The robot crawls on half wheels. This is the one on its right, styled as half a ship's wheel, 50,000 a year. Datum: the drive axis, in the plane of the feet; "inboard" is toward the body.

Ten feet of silicone tube, 5.5 outside, 2.5 bore, 9.5 long, are pushed on by the child. Their ends must lie on a half circle of radius 38, every 20 degrees, whose centre is 16 from the drive axis.

The drive plug is 6.4 round with two flats 4.9 apart, and reaches from 24.4 to 16.4 inboard. Two prongs continue from it. Their hooks stand 2.35 from the axis and hold from 11.6 inboard. The plug sits in a 10.8 hole in the shell, with its floor at 24.8. A fixed post on the body, 9.2 across at its tip and centred 40.5 from the drive axis, ends 6.3 inboard, in the path of the spokes and rim.

Loads: 120 mN m from the drive, and a 5 N nudge on any foot. A round sticker goes on the outer face.

Feet that stretch over pegs need no glue. The pegs are 2.8 across for the 2.5 bore, and start from collars at radius 28.5, so that a 9.5 tube ends at 38. They are 7 long, which leaves 2.5 mm of soft tip. A nudge of 5 N, 8 mm out from the end of the peg's thicker root, gives 40/2.16 = 19 MPa, about half of ABS's yield.

The wheel is moulded in ABS and parted in the plane of the pegs, so all ten come free without side cores. Only the window under the hub crosses that direction.

The hub is 9.7 across and runs 24.4 inboard into the shell's hole. Its socket has 0.12 of play on the plug. Inside, a ledge bends the lower prong until its hook drops into the window.

The rim is 5.8 wide, and a groove from the inner side leaves walls of about 1.3 instead of a thick bar. As far out as the post, nothing reaches further inboard than the rim's 2.9, so the post is cleared by 3.4. The centre boss has a flat for the sticker.

CAD program (FreeCAD, mm):

```python
"""Right wheel."""

import math

import FreeCAD as App
import Part
from FreeCAD import Vector

DRAFT = 0.6
PLAY = 0.1  # each side of what is shut in between mouldings
SLOPE = math.tan(math.radians(DRAFT))
HUB_X = 11.9
DRIVE_D = 6.4
DRIVE_FLATS = 4.9
DRIVE_L = 8.0
DRIVE_PLAY = 0.12
PRONG_W = 2.2
PRONG_L = 7.0
PRONG_OUT = 1.85
HOOK_AT = 4.8
TRACK, ECCENTRIC = 36.3, 16.0
RIM_R, RIM_IN, RIM_W, RIM_TOP = 27.9, 23.5, 5.8, 6.6
GROOVE_W, GROOVE_FLOOR = 1.8, 1.4
SPOKE_T, SPOKES = 3.6, [(0, 5.4), (180, 5.4), (240, 4.7), (300, 4.7)]
BOSS_OUT, BOSS_IN, CENTRE_D = 3.7, 3.4, 14.3
BALL_D, BALL_FACE, RECESS_D, RECESS_FLOOR, PIP_D, PIP_TOP = 14.6, 5.0, 9.2, -1.0, 4.2, 4.6
HUB_D = 9.7
PEGS, PEG_STEP, COLLAR_R = 10, 20, 28.5
PEG_D, PEG_L, PEG_ROOT_D, PEG_ROOT_L = 2.8, 7.0, 3.3, 1.5
SLEEVE_D = 5.5

ORIGIN = Vector(0, 0, 0)
X_AXIS = Vector(1, 0, 0)
Y_AXIS = Vector(0, 1, 0)
CENTRE = Vector(0, -ECCENTRIC, 0)


def outline(corners):
    """A closed outline through corners (u, v, radius), the first one sharp."""
    points = [Vector(c[0], c[1], 0) for c in corners]
    edges = []
    last = points[0]
    for i in range(1, len(corners)):
        p = points[i]
        if len(corners[i]) > 2:
            radius = corners[i][2]
            a = (points[i - 1] - p).normalize()
            b = (points[(i + 1) % len(points)] - p).normalize()
            half = a.getAngle(b) / 2
            reach = radius / math.tan(half)
            middle = p + (a + b).normalize() * (radius / math.sin(half) - radius)
            start, end = p + a * reach, p + b * reach
            edges.append(Part.LineSegment(last, start).toShape())
            edges.append(Part.Arc(start, middle, end).toShape())
            last = end
        else:
            edges.append(Part.LineSegment(last, p).toShape())
            last = p
    edges.append(Part.LineSegment(last, points[0]).toShape())
    return Part.Face(Part.Wire(edges))


def drive_section(x, play):
    """The wheel's plug: round, with two flats."""
    r = (DRIVE_D + play) / 2
    h = (DRIVE_FLATS + play) / 2
    w = math.sqrt(r**2 - h**2)
    return Part.Wire([
        Part.Arc(Vector(x, w, -h), Vector(x, r, 0), Vector(x, w, h)).toShape(),
        Part.LineSegment(Vector(x, w, h), Vector(x, -w, h)).toShape(),
        Part.Arc(Vector(x, -w, h), Vector(x, -r, 0), Vector(x, -w, -h)).toShape(),
        Part.LineSegment(Vector(x, -w, -h), Vector(x, w, -h)).toShape(),
    ])


def drive_socket(x, length, play, taper):
    inset = length * math.tan(math.radians(taper))
    return Part.makeLoft([drive_section(x, play), drive_section(x + length, play - 2 * inset)], True, True)


def rim_band(x, outer, inner, top, corner):
    v = top - corner
    u_out = math.sqrt((outer - corner)**2 - v**2)
    u_in = math.sqrt((inner + corner)**2 - v**2)
    k_out = outer / (outer - corner)
    k_in = inner / (inner + corner)
    a_out = (math.atan2(v, u_out) + math.pi / 2) / 2
    a_in = (math.atan2(v, u_in) + 3 * math.pi / 2) / 2
    points = [
        (u_out * k_out, v * k_out),
        (u_out + corner * math.cos(a_out), v + corner * math.sin(a_out)),
        (u_out, top),
        (u_in, top),
        (u_in + corner * math.cos(a_in), v + corner * math.sin(a_in)),
        (u_in * k_in, v * k_in),
    ]
    right = [Vector(x, p[0] - ECCENTRIC, p[1]) for p in points]
    left = [Vector(x, -p[0] - ECCENTRIC, p[1]) for p in points]
    curves = [
        Part.Arc(left[0], Vector(x, -ECCENTRIC, -outer), right[0]),
        Part.Arc(right[0], right[1], right[2]),
        Part.LineSegment(right[2], right[3]),
        Part.Arc(right[3], right[4], right[5]),
        Part.Arc(right[5], Vector(x, -ECCENTRIC, -inner), left[5]),
        Part.Arc(left[5], left[4], left[3]),
        Part.LineSegment(left[3], left[2]),
        Part.Arc(left[2], left[1], left[0]),
    ]
    return Part.Wire([c.toShape() for c in curves])


def tapered_band(x, length, outer, inner, top, corner):
    """A rim band from x on, with 1 degree of draft."""
    inset = length * math.tan(math.radians(1))
    return Part.makeLoft([
        rim_band(x, outer, inner, top, corner),
        rim_band(x + length, outer - inset, inner + inset, top - inset, corner - inset),
    ], True, True)


PEG_ANGLES = [180 + k * PEG_STEP for k in range(PEGS)]


def wheel_hollows():
    """The left wheel's core-outs: those open to the inner side, the one open to the outer side, and the hook's window under the hub."""
    mouth = HUB_X - TRACK
    middle = (RIM_R + RIM_IN) / 2
    groove = tapered_band(-RIM_W / 2, RIM_W - GROOVE_FLOOR, middle + GROOVE_W / 2, middle - GROOVE_W / 2, RIM_TOP - 1.3, 0.7)

    r = CENTRE_D / 2 - 1.6
    depth = BOSS_IN + BOSS_OUT - 1.6
    core = Part.makeCone(r, r - depth * math.tan(math.radians(1)), depth, Vector(-BOSS_IN, -ECCENTRIC, 0), X_AXIS)

    socket = drive_socket(mouth, RECESS_FLOOR - 1.6 - mouth, DRIVE_PLAY, DRAFT)
    socket = socket.fuse(drive_socket(mouth, 0.6, 0.6, 25))
    # The socket's floor rises to a ledge for the hook
    step, ledge = mouth + DRIVE_L + 0.3, PRONG_OUT + PLAY
    corners = [(step, -DRIVE_FLATS / 2 - 0.1), (step + 1.2, -ledge), (RECESS_FLOOR - 1.5, SLOPE * (RECESS_FLOOR - step - 2.7) - ledge), (RECESS_FLOOR - 1.5, -DRIVE_FLATS / 2 - 0.1)]
    profile = Part.makePolygon([Vector(x, -DRIVE_D, z) for x, z in corners + corners[:1]])
    socket = socket.cut(Part.Face(profile).extrude(Vector(0, 2 * DRIVE_D, 0)))

    x1 = mouth + DRIVE_L + HOOK_AT
    x2 = x1 + PRONG_L - HOOK_AT + 0.3
    y = (PRONG_W + 0.6) / 2
    top = 0.2 - PRONG_OUT
    sections = []
    for z, d in [(top, 0), (top - HUB_D / 2, HUB_D / 2 * math.tan(math.radians(1)))]:
        sections.append(Part.makePolygon([
            Vector(x1 - d, -y - d, z),
            Vector(x2 + d, -y - d, z),
            Vector(x2 + d, y + d, z),
            Vector(x1 - d, y + d, z),
            Vector(x1 - d, -y - d, z),
        ]))
    window = Part.makeLoft(sections, True, True)

    outer = outline([(BALL_FACE, 0), (BALL_FACE, RECESS_D / 2), (RECESS_FLOOR, RECESS_D / 2 - 0.2, 0.5), (RECESS_FLOOR, PIP_D / 2 + 0.1, 0.5), (PIP_TOP, PIP_D / 2, 0.6), (PIP_TOP, 0)])
    outer = outer.revolve(ORIGIN, X_AXIS, 360)
    return [groove, core, socket, outer, window]


def half_wheel():
    rim = tapered_band(0, RIM_W / 2, RIM_R, RIM_IN, RIM_TOP, 1.3)
    rim = rim.makeFillet(0.6, [e for e in rim.Edges if e.BoundBox.XMin > RIM_W / 2 - 0.01])
    wheel = rim.fuse(rim.mirror(ORIGIN, X_AXIS)).removeSplitter()

    parts = []
    for angle, width in SPOKES:
        length = RIM_IN + 0.6
        spoke = Part.makeBox(SPOKE_T, length, width, Vector(-SPOKE_T / 2, 0, -width / 2))
        spoke = spoke.makeFillet(0.7, [e for e in spoke.Edges if e.BoundBox.YLength > length - 0.01])
        parts.append(spoke.rotated(ORIGIN, X_AXIS, angle).translated(CENTRE))

    end = COLLAR_R + PEG_L
    peg = outline([(0, RIM_R - 0.8), (SLEEVE_D / 2 - 0.1, RIM_R - 0.8), (SLEEVE_D / 2 - 0.1, COLLAR_R), (PEG_ROOT_D / 2, COLLAR_R), (PEG_D / 2, COLLAR_R + PEG_ROOT_L), (PEG_D / 2, end, 0.7), (0, end)])
    peg = peg.revolve(ORIGIN, Y_AXIS, 360)
    parts += [peg.rotated(ORIGIN, X_AXIS, a).translated(CENTRE) for a in PEG_ANGLES]

    # Centre boss, with the flat seat for a sticker
    r = CENTRE_D / 2
    boss = outline([(-BOSS_IN, 0), (-BOSS_IN, r - 0.08), (0, r), (BOSS_OUT, r - 0.08, 0.4), (BOSS_OUT, 0)])
    parts.append(boss.revolve(ORIGIN, X_AXIS, 360).translated(CENTRE))

    # Ball and hub on the output axis
    face_angle = math.degrees(math.asin(BALL_FACE / (BALL_D / 2)))
    parts.append(Part.makeSphere(BALL_D / 2, ORIGIN, X_AXIS, -90, face_angle, 360))
    hub_l = TRACK - HUB_X
    parts.append(Part.makeCone(HUB_D / 2, HUB_D / 2 - hub_l * SLOPE, hub_l, ORIGIN, Vector(-1, 0, 0)))

    wheel = wheel.multiFuse(parts).removeSplitter()
    for hollow in wheel_hollows():
        wheel = wheel.cut(hollow)
    return wheel.removeSplitter()


result = half_wheel().mirror(ORIGIN, X_AXIS)
Part.show(result)
```
